A pad carrier on a vacuum lifter is a piece of upright square tube that slides along a beam. This part closes the tube's top and holds the spring plunger that locks the carrier. Datum: the tube's top edge.
- Tube: 70 mm square outside, wall 5, corner radius 8; the part is welded to it.
- Beam: its top face is 11 mm below the datum, with 12 mm locking holes on the centreline.
- Plunger: thread M18 x 1, 15 mm long under its hexagon. Its pin reaches 22.5 mm below the hexagon when locked and 15.5 when pulled.
- Locked, the pin must enter the beam by at least 5 mm. Pulled, it must clear it.
- The slab's weight does not pass through this part.
- 300 a year.

The plunger's travel fixes the thickness within a narrow band. Pulled, the pin reaches 15.5 mm and must miss a beam 11 mm under the joint, so the plate must be over 4.5 mm. Locked, it reaches 22.5 mm and must enter by 5, so the plate must be under 6.5. A 6 mm plate gives 5.5 mm of engagement and 1.5 mm of clearance, and, past the relief under the plunger's hexagon, 4.5 turns of engaged thread.

In plan it is 66 mm square with 6 mm corners, 2 mm inside the tube's outline all round. That ledge takes a fillet weld without any edge preparation.

S355 welds well to the tube, and a laser cuts outline and hole from plate. The M18 x 1 thread is tapped after welding, because the seam runs close by and would distort a fine thread.

The model, in FreeCAD:

```python
"""Cage cap."""

import FreeCAD as App
import Part
from FreeCAD import Vector

CARRIER_T = 6
CAGE_W = 70
CAGE_R = 8
CAP_W = 66
PLUNGER_M = 18
reach = CAP_W / 2

cap = Part.makeBox(CAP_W / 2 + reach, CAP_W, CARRIER_T, Vector(-reach, -CAP_W / 2, 0))
corners = [e for e in cap.Edges if e.BoundBox.ZLength > CARRIER_T / 2]
cap = cap.makeFillet(CAGE_R - (CAGE_W - CAP_W) / 2, corners)
cap = cap.cut(Part.makeCylinder(PLUNGER_M / 2, CARRIER_T))  # M18 x 1

result = cap
Part.show(result)
```
